A fast-moving steel link, 70 mm wide and 20 mm thick, is bent most at a pivot between its ends, with 800 N m, and needs stiffening there on both faces for little weight. Measured from the pivot along the link's centre line, it has 11 mm through holes at −110, +130 and +292 mm. The pivot's boss is 66 mm in diameter, stands 18 mm proud of each face and has a fillet weld round its foot; the link widens to a 92 mm eye there. At the boss, a neighbouring link runs 20 mm from the face. The number needed is 120 a year.

Weight counts here, since the link is swung in every cycle. I cut the plate by laser from 10 mm aluminium, 475 mm long; it weighs 1.2 kg. Steel as light would be about as stiff in the link's plane, but only 3.4 mm thick and easier to buckle.

Depth does the work. The outline swells to 113 mm at the pivot and tapers to 84 and 96 mm at its ends, where the bending is less. A 78 mm hole leaves 6 mm round the boss for the weld. Round that hole a pair has a second moment of 1.61 million mm⁴; at a third of steel's modulus it is worth 0.54 million, against 0.82 million for the link's own eye, so the knee gets about two thirds stiffer. Three 11 mm holes match the link's, and one set of M10 through bolts clamps both plates. The part is flat and symmetrical about its centre line, so the same plate fits either face.

CAD program (CadQuery, mm):

```python
"""Knee plate. One on each side makes a fork round the main link's knee, where it is bent most."""

import cadquery as cq

CLEAR = {3: 3.4, 4: 4.5, 5: 5.5, 6: 6.6, 8: 9, 10: 11, 12: 13.5, 16: 17.5}
KNEE_PLATE = [(-135, -42, 8), (0, -57, 200), (340, -48, 6), (340, 48, 6), (0, 57, 200), (-135, 42, 8)]
KNEE_PLATE_T, KNEE_PLATE_HOLE, KNEE_PLATE_BOLTS = 10, 78, [-110, 130, 292]  # the hole clears the weld round the boss


def rounded(corners, thickness):
    """A plate through (x, y, radius), each corner rounded by its radius."""
    body = cq.Workplane("XY").polyline([(x, y) for x, y, _ in corners]).close().extrude(thickness)
    for x, y, radius in corners:
        body = body.edges(cq.selectors.NearestToPointSelector((x, y, thickness / 2))).fillet(radius)
    return body


plate = (
    rounded(KNEE_PLATE, KNEE_PLATE_T)
    .faces(">Z")
    .workplane(origin=(0, 0, 0))
    .hole(KNEE_PLATE_HOLE)
    .faces(">Z")
    .workplane(origin=(0, 0, 0))
    .pushPoints([(x, 0) for x in KNEE_PLATE_BOLTS])
    .hole(CLEAR[10])
)

result = plate
```
